Behind a servo motor's tail a round chamber holds the resolver, and it needs a lid that keeps out dust and splashing water and still comes off for service after years of heat. Taking the chamber's rim as datum, the bore is 74.4 mm across and 8 mm deep, and the shaft's end turns 2.5 mm below the rim. Four M4 threads, 8.5 mm deep, lie on a 94 mm circle at 45 degrees to the vertical, with two plain bosses on the same circle at top and bottom. Air for a blower passes outside a 115 mm circle, which the lid must not cover. The order is 3,000 a year.

A lid sealed by a ring tends to stick after long heat, so removal shapes this part as much as sealing does. Two M4 threads face the plain bosses. Two of the lid's own four screws, moved there, push it off without a lever.

It is die cast in A380. The plate is 3 mm thick and flat inside, so it clears the shaft's end by 2.5 mm. At 104 mm across it covers the screw circle and leaves the air path open.

A hollow spigot 7 mm long enters the 8 mm deep bore, so the lid seats on the rim and not on the bottom. The spigot is turned with 0.08 mm of play. Its groove is 1.7 mm deep for a 2 mm O-ring, a squeeze of about 15 %: enough to seal, and light enough to pull out again.

The model, in FreeCAD:

```python
"""Resolver cover."""

import FreeCAD as App
import Part
from FreeCAD import Vector
from math import cos, hypot, radians, sin, tan

COVER_PLAY = 0.08
COVER_CORD_DEPTH = 1.7
CORD_WIDTH = 2.65
CLEARANCE = {3: 3.4, 4: 4.5, 6: 6.6, 8: 9}
CHAMBER_D = 74.4
COVER_D = 104
COVER_T = 3
COVER_SPIGOT = 7
COVER_CIRCLE = 94
COVER_ANGLES, JACK_ANGLES = (45, 135, 225, 315), (90, 270)  # two of the cover's screws, moved to its jacking threads, push it off


def outline(points, origin=0):
    """A half section's corners (radius, z) from origin; a third number chamfers that corner."""
    corners = []
    for k, (r, z, *edge) in enumerate(points):
        if not edge:
            corners.append((r, z - origin))
            continue
        for r1, z1, *_ in (points[k - 1], points[(k + 1) % len(points)]):
            part = edge[0] / hypot(r1 - r, z1 - z)
            corners.append((r + (r1 - r) * part, z + (z1 - z) * part - origin))
    return corners


def half_section(points, origin=0):
    corners = [Vector(r, 0, z) for r, z in outline(points, origin)]
    return Part.Face(Part.makePolygon(corners + corners[:1]))


def band(d0, d1, z, width):
    """The half section of a ring or groove."""
    return half_section([(d0 / 2, z), (d1 / 2, z), (d1 / 2, z + width), (d0 / 2, z + width)])


def turn(section):
    return section.revolve(Vector(0, 0, 0), Vector(0, 0, 1), 360)


def on_circle(d, angles):
    return [(d / 2 * cos(radians(a)), d / 2 * sin(radians(a))) for a in angles]


def holes(d, spots):
    return [Part.makeCylinder(d / 2, COVER_T + 2, Vector(x, y, -1)) for x, y in spots]


COVER_SPOTS, JACK_SPOTS = on_circle(COVER_CIRCLE, COVER_ANGLES), on_circle(COVER_CIRCLE, JACK_ANGLES)
DIE_LEAN = tan(radians(2))
COVER_SPIGOT_R = (CHAMBER_D - COVER_PLAY) / 2
COVER_GROOVE_D, COVER_CORD_AT = CHAMBER_D - 2 * COVER_CORD_DEPTH, 2
COVER_TURNED = [(COVER_SPIGOT_R, -COVER_SPIGOT, 0.8), (COVER_SPIGOT_R, 0), (COVER_D / 2, 0)]


def cover_outline(turned=COVER_TURNED):
    inside = COVER_SPIGOT_R - 4
    return [(0, 0), (inside - COVER_SPIGOT * 2 * DIE_LEAN, 0, 1), (inside, turned[0][1]), *turned, (COVER_D / 2 - COVER_T * 2 * DIE_LEAN, COVER_T, 0.8), (0, COVER_T)]


cover = turn(half_section(cover_outline()))
cover = cover.cut(turn(band(COVER_GROOVE_D, CHAMBER_D, -COVER_CORD_AT - CORD_WIDTH, CORD_WIDTH)))
cover = cover.cut(holes(CLEARANCE[4], COVER_SPOTS) + holes(4, JACK_SPOTS))

result = cover
Part.show(result)
```
